Please design the shaft of an off-circuit tap switch in a 10 kV transformer. It carries a hand's torque from the handle outside, through the cover, to a rotor in the oil: 5 N m at most, over ±36°. 400 a year.

Heights are from the top of the fixed contact plate, which is 8 mm thick, has a 10.2 mm bearing hole and carries the shaft.

- **Rotor:** 14.1 mm bore up to 29.7 mm, fixed by a 4 mm cross pin at 23 mm. It holds live rollers, and the steel springs behind them end 9.3 mm from the axis.
- **Housing:** 14.2 mm bore from 30 to 59 mm. Two O-rings, 11.2 x 1.8 mm, at 42 and 52 mm keep in oil at 100 °C and 30 kPa.
- **Handle:** earthed metal, slides on the shaft and is driven by a 4 mm cross pin at 67 mm, parallel to the rotor's. A return spring pushes up with at most 22 N against a washer on the shaft's end at 93 mm, held by an M6 screw.

The shaft has to insulate. A metal one would bring the earthed handle's potential down to within about 2 mm of the springs behind the live rollers. Glass-epoxy laminate leaves 40 mm of solid insulation between the two cross pins, and it stands the hot oil.

It is turned from rod, 14 mm thick and 101 mm long. The lowest 8 mm are a 10 mm journal in the contact plate, and the shoulder above it rests on the plate until the handle is fitted. The handle's spring then lifts shaft and rotor by 0.3 mm, until the rotor bears on the housing.

The O-ring grooves are 2.65 mm wide and cut down to 11.2 mm. In the 14.2 mm bore that leaves 1.5 mm for a 1.8 mm ring, a 17% squeeze. They are also the weakest section between the pins: 16 x 5,000 / (π x 11.2³) gives 18 MPa in shear.

Both cross holes are 4 mm. The M6 thread in the top is 17 mm deep, and its drilled hole ends 2.5 mm above the upper cross hole, so the two don't meet.

The model, in build123d:

```python
"""Switch shaft."""

from build123d import *

PITCH = {4: 0.7, 6: 1, 10: 1.5, 12: 1.75}
TAP_DRILL = {4: 3.3, 6: 5, 10: 8.5, 12: 10.2, 22: 20.5}
DRILL_POINT = 0.3  # of the diameter, at 118 degrees
PIN_D = 4
DECK_T = 8
DECK_Z = 645
ROTOR_PIN_Z = 668
SHAFT_D, JOURNAL_D, SHAFT_TOP, SHAFT_TAP = 14, 10, 738, 17
O_RING_BORE, O_RING_CORD, O_RING_GROOVE, O_RING_Z = 11.2, 1.8, 2.65, (687, 697)  # ISO 3601, greased and squeezed by 17%
HANDLE_PIN_Z = 712


def stepped(z, *steps, point=0):
    """Half section of a stepped shaft or bore that begins at z; each step is a diameter and the z where it ends. A drill's point reaches further."""
    points = [(0, z)]
    for d, end in steps:
        points += [(d / 2, points[-1][1]), (d / 2, end)]
    with BuildSketch(Plane.XZ) as section:
        Polygon(*points, (0, points[-1][1] + point), align=None)
    return section.sketch


def blind_thread(d, z, end):
    """Half section of a tapped hole from z to end, drilled three pitches deeper."""
    way = 1 if end > z else -1
    return stepped(z, (d, end), (TAP_DRILL[d], end + way * 3 * PITCH[d]), point=way * DRILL_POINT * TAP_DRILL[d])


top = SHAFT_TOP - DECK_Z
with BuildPart() as shaft:
    revolve(stepped(-DECK_T, (JOURNAL_D, 0), (SHAFT_D, top)), Axis.Z)
    chamfer([shaft.edges().sort_by(Axis.Z)[k] for k in (0, -1)], 0.8)
    with BuildSketch(Plane.XZ):
        with Locations(*[(O_RING_BORE / 2, z - DECK_Z) for z in O_RING_Z]):
            Rectangle(O_RING_CORD, O_RING_GROOVE, align=(Align.MIN, Align.CENTER))
    revolve(axis=Axis.Z, mode=Mode.SUBTRACT)
    with Locations(*[Plane((0, 0, z - DECK_Z), z_dir=(1, 0, 0)) for z in (ROTOR_PIN_Z, HANDLE_PIN_Z)]):
        Hole(PIN_D / 2)
    revolve(blind_thread(6, top, top - SHAFT_TAP), Axis.Z, mode=Mode.SUBTRACT)

result = shaft.part
```
